- Passes a finger's push from the front of a motor drive to four small switches behind its panel, and closes the holes between.
- Datum: the first key's axis, at the panel's back face; x along the row.
- Panel: 2 mm thick, with four 5.4 mm holes, 8 mm apart.
- Switches: one behind each hole, with a 3.5 mm plunger whose tip stands 0.7 mm behind the panel.
- A flap closes over the keys, 6.2 mm in front of the panel's face. It must not press them.
- Two posts, 4.9 mm across, stand 7 mm above the row, at x = −2 and x = 26.
- No screws or glue; it is laid in before the switch board is fitted.
- Indoor cabinet, 45 °C. One a drive, 6,000 a year.

One soft piece replaces four loose buttons and is trapped by the board, so silicone is the natural choice. It is pressed in a mould that parts at the back of the web.

The web is 0.7 mm thick, which just fills the space between panel and plungers. It can't rattle, and it bends easily under one key without moving the next. The cost is that web and board leave no play: a thick web would rest on the switches, so its thickness has to be watched.

The web measures 31.6 × 7.6 mm. It reaches 3.8 mm above the keys' axes and so passes below the two posts.

Each button is 5 mm across at its root, 0.2 mm clear of its hole all round, and tapers slightly to leave the mould. At 3.6 mm high it stands 1.6 mm out of the panel: enough for a fingertip, and 4.6 mm short of the flap. The tops are rounded by 0.8 mm.

The model, in build123d:

```python
"""Keypad. Four soft buttons on one web, which lies between the panel and the switches.

The first key's axis is at x = 59, y = 0. z points out of the panel from the web's back, so the panel's back face is at z = 0.7.
"""

from build123d import *

PANEL_T = 2
DISPLAY = (30, 10, 7)
KEYS_X = (59, 67, 75, 83)
BUTTON_D = 5
BUTTON_H = 3.6
SWITCH_H = 4.3
LOW = (Align.CENTER, Align.CENTER, Align.MIN)


def span(u0, u1, v0, v1, radius=0, mode=Mode.ADD):
    """A rectangle between two pairs of sizes, in the open sketch."""
    with Locations(((u0 + u1) / 2, (v0 + v1) / 2)):
        if radius:
            RectangleRounded(abs(u1 - u0), abs(v1 - v0), radius, mode=mode)
        else:
            Rectangle(abs(u1 - u0), abs(v1 - v0), mode=mode)


KEYPAD_WEB = DISPLAY[2] - PANEL_T - SWITCH_H

with BuildPart() as keypad:
    with BuildSketch():
        span(KEYS_X[0] - 3.8, KEYS_X[-1] + 3.8, -3.8, 3.8, 2)
    extrude(amount=KEYPAD_WEB)
    with Locations(*[(x, 0, KEYPAD_WEB) for x in KEYS_X]):
        Cone(BUTTON_D / 2, BUTTON_D / 2 - 0.1, BUTTON_H, align=LOW)
    fillet(keypad.edges().group_by(Axis.Z)[-1], 0.8)

result = keypad.part
```
